An angle sensor reads a small disc magnet that turns with a motor's shaft. Design the piece that carries the magnet.

Datum is the shaft's rear end face. The steel shaft has a reamed hole of 6.0 mm, at least 7 deep, whose mouth opens to 7 mm. The magnet is 10 mm across and 2.5 thick, magnetised across its diameter, and its outer face must lie 3.7 mm from the datum. The sensor's board stands at 6 mm and does not turn. Around the shaft's end there is a free bore of 24 mm.

Speed is up to 4400 rpm at about 95 C. The shaft must not draw the magnet's field away from the sensor. Annual need: 30,000.

The holder must be non-magnetic and run true, so it is turned from free-cutting brass.

A stem 5.97 mm thick and 6 long enters the shaft's hole. The 0.03 mm of play is room for adhesive and still centres the piece. Its tip is chamfered to start easily. The head is 13 mm across and seats flat on the shaft's end, which sets the magnet's height without adjustment.

The pocket is 10.1 mm wide and 2.5 deep, so the magnet sits flush inside a 1.45 mm rim that keeps it from flying off if the glue weakens. Under it remain 1.2 mm of brass, which hold the magnet off the steel.

The part in build123d (millimetres):

```python
"""Magnet hub. Brass keeps the encoder magnet's field out of the steel shaft; z = 0 is the shaft's end."""

from build123d import *

LEAD = 0.5  # lead-in of bores and spigots
SHAFT_END = 90.5
SENSOR_MAGNET_D, SENSOR_MAGNET_T, SENSOR_MAGNET_END = 10, 2.5, 94.2
MAGNET_HUB_D, STEM_D, STEM_L, STEM_PLAY = 13, 6, 6, 0.03


def rounded(corners):
    """A face through corners (x, y), or (x, y, radius) where one is rounded."""
    with BuildSketch(mode=Mode.PRIVATE) as face:
        Polygon(*[c[:2] for c in corners], align=None)
        for x, y, radius in (c for c in corners if len(c) == 3):
            fillet(face.vertices().sort_by_distance((x, y, 0))[0], radius)
    return face.sketch


def half_section(corners):
    """A profile of (radius, z) corners, ready to revolve about z."""
    return Plane.XZ * rounded(corners)


POCKET_D = SENSOR_MAGNET_D + 0.1

top, stem = SENSOR_MAGNET_END - SHAFT_END, (STEM_D - STEM_PLAY) / 2
with BuildPart() as hub:
    revolve(half_section([(0, -STEM_L), (stem - LEAD, -STEM_L), (stem, LEAD - STEM_L), (stem, 0), (MAGNET_HUB_D / 2, 0), (MAGNET_HUB_D / 2, top), (0, top)]), Axis.Z)
    with Locations((0, 0, top)):
        Hole(POCKET_D / 2, SENSOR_MAGNET_T)

result = hub.part
```
